This is the air-inlet half of a server fan's duct. It carries one motor and joins an outlet half. Datum: fan axis, z = 0 at the joint, inlet face at z = 28 mm; angles anticlockwise from the inlet.
- Face 80 x 80 mm; 4.3 mm holes on a 71.5 mm square; 4 mm rivet grip, corners open behind.
- Five-bladed rotor: tip radius 37.5 mm, z = 7 to 26, 250 rev/s.
- Brass bearing tube, 12.5 mm, from z = 0, grooved at z = 1.2 to 2.3; permanent.
- Driver board: radius 20 mm, underside z = 4.3, 1.2 mm radius notch at 195°.
- Four 1.3 mm leads leave at 15°, facing four more in the outlet half's 1.15 mm deep groove; grip them.
- Outlet half: barbs on the diagonals, 3.4 mm wide, tips at radius 47.5 mm, 30° catch faces about z = -2.1; 3.2 mm holes, 3 mm deep, at radius 15 mm, 95° and 245°.
- V-0, 50 °C, 335 g module; 100,000 a year.

Stiffness under a fast rotor, low mass and V-0 point to PBT-GF30 V0, injection-moulded round the tube so that plastic fills its groove. Flange and collar close off the corners at both ends, so four slides form them.

The duct's radius is 38.2 mm at the joint and grows with 0.6° of draft, which leaves about 0.8 mm at the blades' lower tips. A 3 mm dish hangs on seven struts, six of them 5 mm deep along the air for stiffness. Seven shares no factor with five blades. A rib on the dish enters the board's notch.

The seventh is 8.8 mm wide and 3.5 mm deep, with a 6 mm channel for the leads. At the duct wall the channel is 1.15 mm deep, so two layers of lead, 2.6 mm, are pinched into 2.3 mm.

Four loops, 0.8 mm thick with their inner face at radius 46.9 mm, spring 0.6 mm over the barbs. They rest 0.25 mm bent on the sloped faces and pull the joint shut. Two 3 mm pegs slip into the holes.

The part in CadQuery (millimetres):

```python
"""Inlet frame. Carries the four latch loops, as they are before the barbs bend them, and two pegs."""

import math
import cadquery as cq

FAN, HOLE_PITCH, HOLE = 80, 71.5, 4.3
CORNER_R = 3.5
DRAFT = 0.6
STAGE, FLANGE = 28, 4
FLANGE_ROOT = STAGE - FLANGE - 0.06  # drafted, so that the flange has its thickness at the holes
DUCT_R, MOUTH_R, MOUTH_FLATS, MOUTH_Z = 38.2, 43.5, 77.4, 21.5
BARREL_R, FLARE_R, COLLAR_H, SKIN = 41.8, 45, 4.5, 1.5
INLET_CONE_Z = 8
POCKET_L = 33  # coring of the collar
RIB_ROOT, RIB_TIP, RIB_L, RIB_R = 3.2, 1.6, 4.6, 0.7
LEDGE_R, LEDGE_T = 47.7, 1.2
LOOP_W, LOOP_T, LOOP_H, WINDOW_W, WINDOW_H = 9, 0.8, 3.2, 4, 3.4
CATCH_Z = 2.1
LOOP_IN, LOOP_ROOT = LEDGE_R - LOOP_T, COLLAR_H - 0.9
SLIT = 1  # frees the loops in the wide corners
BASE_R, BASE_T, BOSS_R, BOSS_T, BASE_H = 22, 3, 7.5, 3.8, 5
STRUTS, STRUT_ANGLE, VANE_W = 7, 15, 2.6  # their number shares no factor with either rotor's blades
CHANNEL_W, CHANNEL_H, CHANNEL_WALL, SLOT_L = 6, 2.2, 1.3, 5  # for the leads
KEEPER_RADII, KEEPER_W, KEEPER_L, KEEPER_T = (26, 33), 2, 4.4, 0.8  # tabs that keep the leads in their channel
CLAMP_R, CLAMP_H = DUCT_R + 0.4, 1.15  # here the two frames pinch the leads between them
PEG_D = 3
PEG_H = 2.5
PEG_R = 15
PEG_ANGLES = (80, 230)
TUBE_D = 12.5
TUBE_H = 19
STATOR_BORE = 11
TUBE_SEAT_D = STATOR_BORE - 0.02  # bonded, since a press fit would close the bearing seat under it
ANCHOR_Z, ANCHOR_W, ANCHOR_DEPTH = 1.2, 1.1, 0.4
BOARD_Z = 4.3
BOARD_T = 1
BOARD_R = 20
BOARD_KEY_R, BOARD_KEY_AT = 1.2, (-BOARD_R, 0)  # a rib in a notch turns the lead holes over their slot
LEAD_R = 16
LEAD_PITCH = 2.2
CORE_Z = 11
CHAMFER = 0.3
OUTWARD = (False, True, False)
SLOPE = math.tan(math.radians(DRAFT))


def polar(radius, angle):
    return radius * math.cos(math.radians(angle)), radius * math.sin(math.radians(angle))


def turned(points):
    """A solid of revolution about z from (r, z) corners."""
    return cq.Workplane("XZ").polyline(points).close().revolve(360, (0, 0, 0), (0, 1, 0))


def at_corners(body, radius):
    """Four copies of a body, its x outward along the diagonals."""
    return cq.Workplane().polarArray(radius, 45, 360, 4).eachpoint(lambda loc: body.val().moved(loc))


def barrel_outline(cone_z):
    """The outside of a frame between its flats, as (r, z)."""
    return [(0, 0), (FLARE_R, 0), (FLARE_R, COLLAR_H), (BARREL_R, cone_z),
            (BARREL_R, MOUTH_Z), (FLARE_R, FLANGE_ROOT), (FLARE_R, STAGE), (0, STAGE)]


def make_frame(hand, cone_z, ledge_z):
    """What both frames share. hand: 1 inlet, -1 outlet, which lies on its back."""
    frame = turned(barrel_outline(cone_z))
    # flange, its back drafted toward the corners
    frame = frame.union(turned([(0, FLANGE_ROOT), (FLARE_R, FLANGE_ROOT), (FLARE_R + 12, FLANGE_ROOT + 12 * SLOPE),
                                (FLARE_R + 12, STAGE), (0, STAGE)]))
    # ledges: wide at two corners, narrow at all four
    narrow = (
        cq.Workplane(origin=(0, 0, ledge_z))
        .pushPoints([(-hand * FAN / 2, FAN / 2), (hand * FAN / 2, -FAN / 2)])
        .rect(FAN, FAN)
        .extrude(COLLAR_H - ledge_z)
    )
    frame = frame.union(cq.Workplane(origin=(0, 0, ledge_z)).circle(LEDGE_R).extrude(COLLAR_H - ledge_z).cut(narrow))
    ledge = cq.Workplane(origin=(0, 0, COLLAR_H - LEDGE_T)).box(LEDGE_R - BARREL_R, LOOP_W, LEDGE_T, centered=OUTWARD)
    frame = frame.union(at_corners(ledge, BARREL_R))
    rib = (
        cq.Workplane(origin=(0, 0, COLLAR_H))
        .polyline([(0, -RIB_ROOT / 2), (RIB_L, -RIB_TIP / 2), (RIB_L, RIB_TIP / 2), (0, RIB_ROOT / 2)])
        .close()
        .extrude(STAGE - COLLAR_H)
        .edges("|Z and >X")
        .fillet(RIB_R)
    )
    frame = frame.union(at_corners(rib, BARREL_R - 1))
    frame = frame.intersect(
        cq.Workplane().box(FAN, FAN, STAGE, centered=(True, True, False)).edges("|Z").fillet(CORNER_R)
    )
    frame = frame.cut(cq.Workplane().rarray(HOLE_PITCH, HOLE_PITCH, 2, 2).circle(HOLE / 2).extrude(STAGE))
    # duct and bell mouth
    duct = turned([(0, 0), (DUCT_R, 0), (DUCT_R + MOUTH_Z * SLOPE, MOUTH_Z), (MOUTH_R, STAGE), (0, STAGE)])
    root_flats = MOUTH_FLATS - 2 * STAGE * SLOPE
    flats = (
        cq.Workplane()
        .rect(root_flats, root_flats)
        .workplane(offset=STAGE)
        .rect(MOUTH_FLATS, MOUTH_FLATS)
        .loft()
    )
    frame = frame.cut(duct.intersect(flats))
    # pockets that core the collar, a skin inside the flats
    pockets = turned([(DUCT_R + SKIN, 0), (FLARE_R - SKIN, 0), (FLARE_R - SKIN - 0.2, COLLAR_H - 0.7),
                      (DUCT_R + SKIN + 1.3, cone_z - 2.2), (DUCT_R + SKIN + 0.2, cone_z - 2.2)])
    corners = (
        cq.Workplane()
        .polarArray(DUCT_R - 4 + FAN / 8, 45, 360, 4)
        .rect(FAN / 4, POCKET_L)
        .extrude(cone_z, taper=1)
    )
    inside = cq.Workplane().rect(FAN - 2 * SKIN + 0.6, FAN - 2 * SKIN + 0.6).extrude(cone_z, taper=1)
    frame = frame.cut(pockets.intersect(inside).intersect(corners))
    frame = frame.union(make_motor_base().rotate((0, 0, 0), (0, 0, 1), hand * STRUT_ANGLE))
    for way in (make_channel(), *make_keeper_windows()):
        frame = frame.cut(way.rotate((0, 0, 0), (0, 0, 1), hand * STRUT_ANGLE))
    return frame


def make_motor_base():
    """Dish, boss, struts and the board's key; the wide strut that carries the leads lies along x."""
    span, pitch = DUCT_R + 0.7, 360 / STRUTS
    base = turned([(0, 0), (BASE_R, 0), (BASE_R - 0.1, BASE_H), (BASE_R - SKIN, BASE_H), (BASE_R - SKIN - 0.1, BASE_T),
                   (PEG_R - PEG_D, BASE_T), (BOSS_R, BOSS_T), (0, BOSS_T)])
    vane_l = span - BASE_R + 2
    vanes = (
        cq.Workplane()
        .polarArray(BASE_R - 1 + vane_l / 2, pitch, pitch, STRUTS - 1, fill=False)
        .rect(vane_l, VANE_W)
        .extrude(BASE_H, taper=6)
    )
    wide_l = span - BASE_R + 1
    wide_strut = (
        cq.Workplane(origin=(BASE_R - 1 + wide_l / 2, 0, 0))
        .rect(wide_l, CHANNEL_W + 2 * CHANNEL_WALL + 0.2)
        .extrude(CHANNEL_H + CHANNEL_WALL, taper=3)
    )
    key = cq.Workplane(obj=cq.Solid.makeCone(BOARD_KEY_R - 0.1, BOARD_KEY_R - 0.3, BOARD_Z + BOARD_T,
                                             pnt=cq.Vector(*BOARD_KEY_AT, 0)))
    return base.union(vanes).union(wide_strut).union(key).cut(make_tube_outside())


def keeper_places():
    """On the channel's walls, left and right in turn; x points across the channel."""
    return [cq.Location((r, side * CHANNEL_W / 2, 0), (0, 0, 1), -90.0 * side) for r, side in zip(KEEPER_RADII, (1, -1))]


def make_channel():
    """The leads' way: down through the dish, along the back of the wide strut over two keepers, and out through the clamp."""
    channel = (
        cq.Workplane(origin=(LEAD_R + 1, 0, 0))
        .placeSketch(cq.Sketch().rect(SLOT_L, 4 * LEAD_PITCH + 0.4).vertices().fillet(1.5))
        .extrude(BOSS_T, taper=3)
    )
    for end, height in ((CLAMP_R, CHANNEL_H), (FAN, CLAMP_H)):
        channel = channel.union(
            cq.Workplane(origin=((LEAD_R + end) / 2, 0, 0)).rect(end - LEAD_R, CHANNEL_W).extrude(height, taper=3)
        )
    keeper = cq.Workplane().box(KEEPER_L, KEEPER_W, KEEPER_T, centered=OUTWARD)
    for place in keeper_places():
        channel = channel.cut(cq.Workplane(obj=keeper.val().moved(place)))
    return channel


def make_keeper_windows():
    """The strut's roof is open over each keeper."""
    widening = 2 * BASE_H * math.tan(math.radians(3))
    window = (
        cq.Workplane(origin=(0.2 + KEEPER_L / 2, 0, KEEPER_T))
        .rect(KEEPER_L, KEEPER_W + 0.4)
        .workplane(offset=BASE_H)
        .rect(KEEPER_L + widening, KEEPER_W + 0.4 + widening)
        .loft()
    )
    return [cq.Workplane(obj=window.val().moved(place)) for place in keeper_places()]


def make_tube_outside():
    """The groove and a knurl anchor the tube in the frame; the stator sits on the shoulder."""
    r, seat, groove = TUBE_D / 2, TUBE_SEAT_D / 2, TUBE_D / 2 - ANCHOR_DEPTH
    return turned([(0, 0), (r, 0), (r, ANCHOR_Z), (groove, ANCHOR_Z), (groove, ANCHOR_Z + ANCHOR_W), (r, ANCHOR_Z + ANCHOR_W),
                   (r, CORE_Z), (seat, CORE_Z), (seat, TUBE_H - CHAMFER), (seat - CHAMFER, TUBE_H), (0, TUBE_H)])


clearance = cq.Workplane().box(FAN / 8, LOOP_W + 2 * SLIT, LOOP_ROOT, centered=OUTWARD)
for side in (1, -1):
    clearance = clearance.union(
        cq.Workplane(origin=(0, side * (LOOP_W + SLIT) / 2, 0)).box(FAN / 8, SLIT, COLLAR_H, centered=OUTWARD)
    )
loop = cq.Workplane(origin=(0, 0, -LOOP_H)).box(LOOP_T, LOOP_W, LOOP_H + LOOP_ROOT, centered=OUTWARD)
catch = cq.Workplane(origin=(0, 0, -CATCH_Z)).box(LOOP_T, WINDOW_W, WINDOW_H, centered=OUTWARD)
pegs = (
    cq.Workplane()
    .pushPoints([polar(PEG_R, STRUT_ANGLE + a) for a in PEG_ANGLES])
    .circle(PEG_D / 2)
    .extrude(-PEG_H)
    .faces("<Z")
    .edges()
    .chamfer(CHAMFER)
)

result = (
    make_frame(1, INLET_CONE_Z, 0)
    .cut(at_corners(clearance, FLARE_R))
    .union(at_corners(loop, LOOP_IN))
    .cut(at_corners(catch, LOOP_IN))
    .union(pegs)
)
```
